The rotor core of a six-pole servo motor is a stack 59.85 mm long, pressed on a shaft of 18.04 mm. Design its sheet.

- Surface magnets: six round the core, each 52° wide, 16.8 mm inner radius, with 0.05 mm of glue beneath. They must sit evenly without a separate jig.
- There are three rows of magnets along the core. Each row is turned 6.67° from the next, against cogging, and the core under it must turn with it.
- One sheet has to serve all three rows.
- The stack is built on two fixed 3 mm pins, 12.75 mm from the axis.
- Gap flux density is 0.8 T; speed is 10,000 rpm.
- 513,000 sheets a year.

Half a million sheets a year pay for a compound die, so any outline is free once the tool exists, and I let the outline do the locating. The sheet is 0.35 mm M270-35A, 33.5 mm across. Six pips, 2.2 wide and 0.8 high, stand in the gaps between magnets and leave each magnet less than 0.1 mm of play on either side.

The turn between rows comes from the pin holes. There are six, in three opposite pairs, and the second and third pairs each follow the one before by 53.3° instead of 60°. When the next row of 57 sheets goes on the pins by the next pair, its pips land 6.67° further round. One die therefore makes every row.

The holes lie under or near the middle of a magnet, where the iron behind it carries little flux. They leave 2.25 mm to the bore and 2.5 mm to the rim. The die cuts the 18 mm bore to its finished size, for a press of 0.04 mm.

The model, in build123d:

```python
"""Rotor lamination."""

from build123d import *

BREAK = 0.2  # broken edge
SHEET = 0.35
SLOTS = 18
SLOT_PITCH = 360 / SLOTS
POLES = 6
MAGNET_ROWS = 3
SKEW = SLOT_PITCH / MAGNET_ROWS
PIP_W, PIP_H = 2.2, 0.8  # the magnets lie between these
CORE_D, CORE_BORE, CORE_HOLE, CORE_PCD = 33.5, 18, 3, 25.5


def facing(r, clocks):
    """Places whose X points away from the axis."""
    return Locations(*[Rot(0, 0, a) * Pos(r, 0) for a in clocks])


POLE_PITCH = 360 / POLES
ROW_SKEWS = [(row - (MAGNET_ROWS - 1) / 2) * SKEW for row in range(MAGNET_ROWS)]
CORE_HOLE_CLOCKS = [k * POLE_PITCH - ROW_SKEWS[k % MAGNET_ROWS] for k in range(POLES)]  # each row goes on the two stacking pins by another pair, which sets the skew

with BuildPart() as lamination:
    with BuildSketch():
        Circle(CORE_D / 2)
        with PolarLocations(CORE_D / 2, POLES, POLE_PITCH / 2):
            RectangleRounded(2 * PIP_H, PIP_W, BREAK)
        Circle(CORE_BORE / 2, mode=Mode.SUBTRACT)
        with facing(CORE_PCD / 2, CORE_HOLE_CLOCKS):
            Circle(CORE_HOLE / 2, mode=Mode.SUBTRACT)
    extrude(amount=SHEET)

result = lamination.part
```
